Needed: a layer that keeps a car's coil spring from touching its aluminium upper seat, for quiet and against wear. The datum is the seat's flat ring, which faces down.

- Seat: the ring is 81 mm across. Inside it a spigot hangs down 16.5 mm, 49 mm across at the ring and 48 mm at its end, with a 2 mm radius in the corner.
- Spring: 12.5 mm wire. The last 225° of the end turn lie flat, at 34 mm radius, with the wire's centre 10.3 mm below the ring. Before that the wire comes in from below and outside.
- Load: 1.4 kN at least, 7.9 kN at worst.
- The pad must stay on the seat while the spring is fitted from below.
- Water, grit, −30 to +80 °C.
- Quantity: 200,000 a year.

Natural rubber, moulded in one piece, is soft enough for quiet and takes the load: 7,900 N over 12.5 mm of wire and 134 mm of arc is 4.7 MPa.

The space between wire and ring leaves about 4 mm of rubber. The wire lies in a round groove made 0.2 mm tight, so the end turn can't wander. A skirt about 4 mm thick hangs down between wire and spigot to 3 mm below the wire's centre, and keeps steel off aluminium sideways too.

The bore is 47.8 mm at the ring, 1.2 mm under the spigot's size there, so the pad grips and stays up during assembly. A 2.5 mm radius clears the seat's corner.

Outside the wire runs a rolled lip of 8 mm section. It covers 285° and leaves 75° open beyond the wire's tip, where the wire comes in from below. The small undercuts strip off the mould.

The part in CadQuery (millimetres):

```python
"""Upper pad, way up as fitted. z = 0 is the middle of the wire's flat end turn; the seat's ring is at z = 10.3."""

import cadquery as cq

TOP_Z, TOP_D, TOP_RIM = 490, 81, 10.5
SPIGOT_D = 49
WIRE, COIL_R, END_R, COIL_PITCH = 12.5, 47, 34, 39
COIL_Z = 221
STEP_R = (COIL_R + END_R) / 2
COILS = [(105, COIL_R, 0), (90, COIL_R, 0), (30, COIL_R, 24), (120, COIL_R, 72), (60, COIL_R, 15), (1820, COIL_R, COIL_PITCH),  # degrees, radius, pitch
         (100, STEP_R, 63), (40, STEP_R, 33), (40, STEP_R, 12), (105, END_R, 0), (120, END_R, 0)]  # both tips stay clear of the next turn to full bump
COIL_RISE = sum(turn * pitch / 360 for turn, _, pitch in COILS)
PAD_GRIP = 0.2
LIP_R, LIP_AT, LIP_Z, LIP_FROM, LIP_ARC = 4, 38.5, 6, -40, 285  # rolled lip of the upper pad

spigot, top, r = SPIGOT_D / 2 - 0.6, TOP_Z - TOP_RIM - COIL_Z - COIL_RISE, TOP_D / 2 - 0.5
body = (
    cq.Workplane("XZ")
    .polyline([(spigot - 0.4, -3), (END_R - WIRE / 2, -3), (END_R - WIRE / 2, 0), (END_R, 4), (r, 4), (r, top), (spigot, top)])
    .close()
    .revolve(360, (0, 0, 0), (0, 1, 0))
    .faces(">Z").edges(cq.selectors.RadiusNthSelector(0)).fillet(2.5)
)
lip = (
    cq.Workplane("XZ")
    .moveTo(LIP_AT, LIP_Z)
    .circle(LIP_R)
    .revolve(LIP_ARC, (0, 0, 0), (0, 1, 0))
    .rotate((0, 0, 0), (0, 0, 1), LIP_FROM)
)
lip_ends = (
    cq.Workplane("XY", origin=(0, 0, LIP_Z))
    .polarArray(LIP_AT, LIP_FROM, LIP_ARC, 2)
    .sphere(LIP_R - 0.1)
)
groove = (
    cq.Workplane("XZ")
    .moveTo(END_R, 0)
    .circle(WIRE / 2 - PAD_GRIP)
    .revolve(360, (0, 0, 0), (0, 1, 0))
)

result = body.union(lip).union(lip_ends).cut(groove)
```
